This plate joins a wheel's gearbox to a pivot tube, so that the drive wheel can follow the floor. It swings 3° each way and must also act as its own end stop. Datum: the wheel's axle; x towards the pivot, z up.

- Pivot tube: 45 across, at (190, 10), welded on. A wall stands at x = 232.
- Gearbox: pilot 99.95; flange 140 across with eight M8 clearance holes on a 122 circle, the first at 22.5°. It sits on the plate's outer face.
- Level stop faces: a steel ceiling at z = 114 and a floor at z = −65. The floor is open for x = −55 to 55.
- Depth: an arm runs 28 inside the outer face.
- Load: 1.9 kN up at the tyre's middle, 45 outside that face, and 130 N m of drive torque.
- Left and right wheels need one each: 400 a year.

Wheel load bends the plate towards the pivot and, because the tyre stands outside it, also twists it. I use 12 mm S235, laser-cut: it welds to the tube and gives M8 over nine turns.

At the tube's edge the plate is about 90 deep. There 1.9 kN × 167 = 317 N m and the drive's 130 N m together give 28 MPa, and the twist of 1.9 kN × 51 = 97 N m adds roughly 25 MPa of shear. The drive also pushes the tyre along the floor with 130 N m / 0.1 m = 1.3 kN. That bends the plate sideways, over its 12 mm, by 1.3 kN × 51 = 66 N m: another 31 MPa. All together come to about 75 MPa, a third of the steel's yield of 235.

The end round the gearbox is a lobe of R74. At 3° down it is about 50 wide each side at floor level, so it dips through the opening.

A horn above meets the ceiling and a foot beside the lobe meets the floor. Both ends slope by 3°, so they land flat and not on a corner.

The 100 bore is machined and chamfered on both faces, and the threads go right through. Turned over, the same plate serves the other wheel.

CAD program (CadQuery, mm):

```python
"""Motor plate. The axle is its origin. Turned over, it serves the other side. Horn and foot slope so that they land flat.
It is drawn lying down: y here is the brief's z, and z = 0 is the middle of its thickness.
BASE_Z, LIFT_PLATE_Z, AXLE_Z and the pivot's z count from the ground, 100 under the axle."""

import cadquery as cq
from math import acos, atan2, cos, degrees, hypot, radians, sin, sqrt

LEAD_IN = 0.5
BASE_Z, PLATE_T = 27, 8
BASE_TOP = BASE_Z + PLATE_T
LIFT_PLATE_Z = 214
WHEEL_D = 200
AXLE_Z = WHEEL_D / 2
MOTOR_PLATE_T = 12
MOTOR_PLATE_LOBE = 74
REDUCER_D = 100
REDUCER_CIRCLE = 122
PIVOT, ROCK = (190, 110), 3  # x and z of the shaft; degrees each way
HORN_XS, FOOT_X = (0, 30), 85  # the stops: the horn meets the ceiling at LIFT_PLATE_Z, the foot the floor at BASE_TOP
BOSS_D = 45
SADDLE_R, SADDLE_PLAY = 36, 0.3  # the plate's end rings the pivot tube, with this play in its hole


def polar(r, angle, at=(0, 0)):
    return (at[0] + r * cos(radians(angle)), at[1] + r * sin(radians(angle)))


def rocked(point, angle):
    """Where a point of the plate stands once its wheel has gone down by that angle."""
    x, y = point[0] - PIVOT[0], point[1] - PIVOT[1]
    c, s = cos(radians(angle)), sin(radians(angle))
    return (PIVOT[0] + x * c - y * s, PIVOT[1] + x * s + y * c)


def touch(point, centre, r, side):
    """Where the tangent from a point meets a circle; side is 1 or -1."""
    x, y = point[0] - centre[0], point[1] - centre[1]
    return polar(r, degrees(atan2(y, x) + side * acos(r / hypot(x, y))), centre)


def level(x, z):
    return (x, z - AXLE_Z)


pivot = level(*PIVOT)
axle = rocked((0, AXLE_Z), ROCK)
toe_x = axle[0] + sqrt(MOTOR_PLATE_LOBE**2 - (axle[1] - BASE_TOP) ** 2)
toe, heel = (level(*rocked((x, BASE_TOP), -ROCK)) for x in (toe_x, FOOT_X))
horn = [level(*rocked((x, LIFT_PLATE_Z), ROCK)) for x in HORN_XS]
crest = touch(horn[0], (0, 0), MOTOR_PLATE_LOBE, 1)
back = touch(horn[1], pivot, SADDLE_R, -1)
under = touch(heel, pivot, SADDLE_R, 1)

result = (
    cq.Workplane("XY")
    .moveTo(*crest)
    .lineTo(*horn[0])
    .lineTo(*horn[1])
    .lineTo(*back)
    .threePointArc(polar(SADDLE_R, 0, pivot), under)
    .lineTo(*heel)
    .lineTo(*toe)
    .threePointArc((-MOTOR_PLATE_LOBE, 0), crest)
    .close()
    .extrude(MOTOR_PLATE_T / 2, both=True)
    .faces(">Z")
    .workplane(origin=(0, 0, 0))
    .pushPoints([pivot])
    .hole(BOSS_D + SADDLE_PLAY)
    .faces(">Z")
    .workplane(origin=(0, 0, 0))
    .pushPoints([(0, 0)])
    .hole(REDUCER_D)
    .edges("%CIRCLE")
    .filter(lambda e: abs(e.radius() - REDUCER_D / 2) < 0.01)
    .chamfer(LEAD_IN)
    .faces(">Z")
    .workplane(origin=(0, 0, 0))
    .polarArray(REDUCER_CIRCLE / 2, 22.5, 360, 8)
    .hole(8)
)
```
